- Lies along the front or rear face of a reactor's leg. It ties the leg's stacked blocks together and centres the coil former.
- The leg is 25 mm wide and 90 mm high. Its joints lie within 27.5 mm above and below mid-height.
- The former's bore is 33 mm wide with corners of 7.5 mm, and stands 6 mm off the leg's face.
- A second key, 16 mm wide, is driven down from above between this piece and the former until tight. Its shape may follow from this piece.
- The former may shift sideways by 1 mm at most.
- Surroundings: up to about 135 °C, an alternating magnetic field and baked varnish.
- 12,000 a year.

In an alternating field next to a coil the piece must not conduct, so it is glass-polyester laminate, sawn from strip with one bevelled face.

It is 80 mm long and reaches 12.5 mm past the outermost joints at each end, so it splints the whole stack. Its width is the leg's full 25 mm.

The thickness falls from 4.5 mm at the bottom to 1.5 mm at the top. That is 3 mm in 80, shallow enough for the driven key to stay put by friction. A key of the same taper, turned the other way, makes up the 6 mm.

The thick end also does the centring. Where it is 4.5 mm thick, the bore's round corners leave a width of 27 mm, so the former can move 1 mm to either side and no more.

CAD program (FreeCAD, mm):

```python
"""Leg wedge. Splints the leg's blocks; its thick end centres the former by the round corners of the bore."""

import FreeCAD as App
import Part
from FreeCAD import Vector

BUILD = 12.5
LEG = 2 * BUILD
CORE_D = 50
FORMER_D = 64
FORMER_T = 1
WEDGE_L = 80
WEDGE_TIP = 1.5
WEDGE_ROOM = (FORMER_D - CORE_D) / 2 - FORMER_T
width = LEG

profile = Part.makePolygon([
    Vector(-width / 2, 0, -WEDGE_L / 2),
    Vector(-width / 2, 0, WEDGE_L / 2),
    Vector(-width / 2, -WEDGE_TIP, WEDGE_L / 2),
    Vector(-width / 2, WEDGE_TIP - WEDGE_ROOM, -WEDGE_L / 2),
    Vector(-width / 2, 0, -WEDGE_L / 2),
])
wedge = Part.Face(profile).extrude(Vector(width, 0, 0))

result = wedge
Part.show(result)
```
